Two of a toy quadcopter's four rotors turn anticlockwise, seen from above, and need this propeller. Datum: the top of the driving sleeve, on the rotor axis.

- Sleeve: 3.6 mm across at its top, widening downward by 0.6 degrees a side. Two flats 3.0 mm apart run over its top 6.5 mm. A pilot hole in its end takes a 1.4 × 5 mm screw with a 2.7 mm head.
- Below it: the pod's top at 19.5 mm, and a motor cap at 12.5 mm, between 7 and 21 mm from the axis.
- The next rotor's axis is 165 mm away.
- Lift: 0.39 N for about 5 mN m in hover, 0.66 N for about 8.7 mN m at full throttle on a full cell; at most 6,500 rpm.
- It will hit walls and furniture. The owner replaces it with a screwdriver.
- Straight-pull mould; 400,000 a year.

Low power for the lift calls for a large, slow disc. I take a radius of 67.3 mm, which leaves 30 mm to the next disc. Polypropylene is light and gives way in a knock, and injection moulding makes blades and hub in one shot.

The two blades are widest near the root, 21 mm at 20.5 mm radius. Their pitch falls from 26 degrees there to 15 degrees at 65 mm, because the tip moves faster. Thickness falls from 1.9 mm at the hub to 0.9 mm at the tip. The lowest trailing edge passes about 6 mm over the motor cap. These shapes should give the asked lift; that is to be tested.

The hub is 6.4 mm across and reaches 15.5 mm down the sleeve, which keeps the disc square to the axis. Its flats, with 0.08 mm of play, take the torque, so the screw only holds it down, on a floor 1.2 mm thick. A low crown on top takes the two gates, away from the blades.

The model, in build123d:

```python
"""Propeller A. z points up from the hub's shoulder, under the crown, 3 mm above the sleeve's top.
SLEEVE_Z, SLEEVE_TOP and HUB_TOP are heights above the seam of the toy's shells, 27.5 mm below the sleeve's top."""

import functools
import math
from build123d import *

SLEEVE_D, SLEEVE_Z, SLEEVE_TOP, SLEEVE_FLATS, FLAT_LENGTH = 3.9, 6.85, 27.5, 3, 6.5
HUB_D, HUB_TOP, HUB_LENGTH, HUB_FLOOR = 6.4, 30.5, 18.5, 1.2
HUB_CROWN = (5.6, 1.2)  # across, high: it rises level with the blades and takes the two gates
BLADE_ROWS = ((1.5, 2.1, -2.1, -1.1, -2.2, 1.9), (4.5, 2.7, -3.3, -0.2, -3.3, 1.9), (8.5, 3.3, -6.6, 0.5, -5.4, 1.6), (13, 3.7, -11, 0.7, -7.5, 1.4),
              (17, 3.8, -14.3, 0.7, -8.7, 1.3), (20.5, 3.8, -15, 0.7, -8.6, 1.3), (26, 3.7, -14.2, 0.7, -7.8, 1.3), (35, 3.5, -12.6, 0.6, -6.5, 1.2),
              (45, 3.2, -10.8, 0.6, -5.1, 1.1), (54, 3, -9.2, 0.5, -3.8, 1), (61, 2.8, -7.9, 0.4, -2.8, 1), (65, 2.4, -6.9, 0.3, -2.2, 0.9),
              (66.6, 1.5, -5.8, 0.1, -1.8, 0.9), (67.3, 0.2, -4.4, -0.2, -1.4, 0.9))
BLADE_EDGE, BLADE_ROUND, CAMBER = 0.8, 0.3, 0.05
UP = (Align.CENTER, Align.CENTER, Align.MIN)
DOWN = (Align.CENTER, Align.CENTER, Align.MAX)


def post(d, low, high, draft=0.6):
    """A round boss, pin or hole, d across at its top, that widens downward by its draft."""
    with BuildPart() as pin:
        with Locations((0, 0, low)):
            if draft:
                Cone(d / 2 + (high - low) * math.tan(math.radians(draft)), d / 2, high - low, align=UP)
            else:
                Cylinder(d / 2, high - low, align=UP)
    return pin.part


def block(x, y, z, draft=0.6, corner=0):
    """A rib, pad or window between those limits that narrows from z[0] toward z[1]."""
    with BuildPart() as rib:
        with BuildSketch(Plane((sum(x) / 2, sum(y) / 2, z[0]), (1, 0, 0), (0, 0, z[1] - z[0]))):
            size = abs(x[1] - x[0]), abs(y[1] - y[0])
            RectangleRounded(*size, corner) if corner else Rectangle(*size)
        extrude(amount=abs(z[1] - z[0]), taper=draft)
    return rib.part


def about(middle, width):
    return middle - width / 2, middle + width / 2


def sleeve_body(play=0):
    """The sleeve's outside: a slim taper with two driving flats."""
    with BuildPart() as body:
        add(post(SLEEVE_D - 0.3 + play, SLEEVE_Z, SLEEVE_TOP))
        flats = SLEEVE_TOP - FLAT_LENGTH + 4 * play
        add([block(about(0, 6), (side * (SLEEVE_FLATS + play) / 2, side * 4), (SLEEVE_TOP + 0.1, flats), 0.6) for side in (-1, 1)], mode=Mode.SUBTRACT)
    return body.part


def blade_section(r, lead, trail, lead_z, trail_z, thick):
    middle = Vector(lead, lead_z) * 0.55 + Vector(trail, trail_z) * 0.45 + Vector(0, CAMBER * (lead - trail))
    with BuildSketch(Plane.YZ.offset(r)) as section:
        with BuildLine():
            back, face = (Spline((lead - BLADE_ROUND, lead_z + way * BLADE_EDGE / 2), middle + Vector(0, way * thick / 2), (trail + BLADE_ROUND, trail_z + way * BLADE_EDGE / 2)) for way in (1, -1))
            ThreePointArc(back @ 0, (lead, lead_z), face @ 0)
            ThreePointArc(back @ 1, (trail, trail_z), face @ 1)
        make_face()
    return section.sketch


@functools.cache
def blade():
    with BuildPart() as wing:
        loft([blade_section(*row) for row in BLADE_ROWS])
    return wing.part


@functools.cache
def make_propeller_a():
    """Turns anticlockwise, seen from above."""
    floor = SLEEVE_TOP - HUB_TOP
    with BuildPart() as prop:
        Cylinder(HUB_D / 2, -floor, align=DOWN)
        extrude(prop.faces().sort_by(Axis.Z)[0], HUB_LENGTH + floor, taper=0.6)
        Cone(HUB_D / 2, HUB_CROWN[0] / 2, HUB_CROWN[1], align=UP)
        with PolarLocations(0, 2):
            add(blade())
        add(Pos(0, 0, -HUB_TOP) * sleeve_body(0.08), mode=Mode.SUBTRACT)
        chamfer(prop.edges().group_by(Axis.Z)[0].sort_by(SortBy.RADIUS)[0], 0.3)
        with Locations((0, 0, HUB_CROWN[1])):
            CounterBoreHole(0.8, 1.5, HUB_CROWN[1] - floor - HUB_FLOOR, 5)
    return prop.part


result = make_propeller_a()
```
